In a floor robot's dust bin, air reaches the fan through a shallow channel covered by a flat plate, and this seal closes the joint between them. The channel is U-shaped: 76 mm wide inside, with walls 2 mm thick, a closed end 114 mm from the robot's axis and inside corners of 16 mm radius. Its open end meets a cross wall whose near face is 64 mm from the same axis. The air comes in through an opening in that wall, as wide as the channel; the plate runs on into the opening and closes the rest of it, so no seal is needed across the open end. The plate lies 1.3 mm above the walls' rim and reaches 3.5 mm beyond the channel's inside face. Suction is at most 1,000 Pa, in dry, filtered air. The light plastic plate must not be bowed by the seal. 100,000 a year.

At 1,000 Pa a soft foam is enough, and a harder rubber would push the plate up. The seal is die cut from self-adhesive foam sheet 2 mm thick. The 1.3 mm gap squeezes it by 35%, which takes up unevenness in both mouldings; on about 330 mm² of rim, at some 4 kPa, the push is only 1.3 N.

The U is 4.2 mm wide for a 2 mm wall: it reaches 1 mm inside and 1.2 mm outside, so the rim still lands on foam if the piece is stuck on slightly off. The outer edge stays 0.3 mm within the plate. The legs stop 0.3 mm short of the cross wall, so the foam doesn't ruck up against it.

The part in CadQuery (millimetres):

```python
"""Fan gasket."""

import cadquery as cq

BULKHEAD_X = 62
FAN_X = 98
PLENUM_W = 76
PLENUM_R = 16
FAN_GASKET, FAN_GASKET_X = (-1, 3.2), BULKHEAD_X + 2.3


def plenum_plan(grow=0):
    length = FAN_X + PLENUM_R + grow - FAN_GASKET_X
    return (
        cq.Workplane("XY", origin=(FAN_GASKET_X, 0, 0))
        .box(length, PLENUM_W + 2 * grow, 2, centered=(False, True, False))
        .edges("|Z and >X")
        .fillet(PLENUM_R + grow)
    )


gasket = plenum_plan(FAN_GASKET[1]).cut(plenum_plan(FAN_GASKET[0]))

result = gasket
```
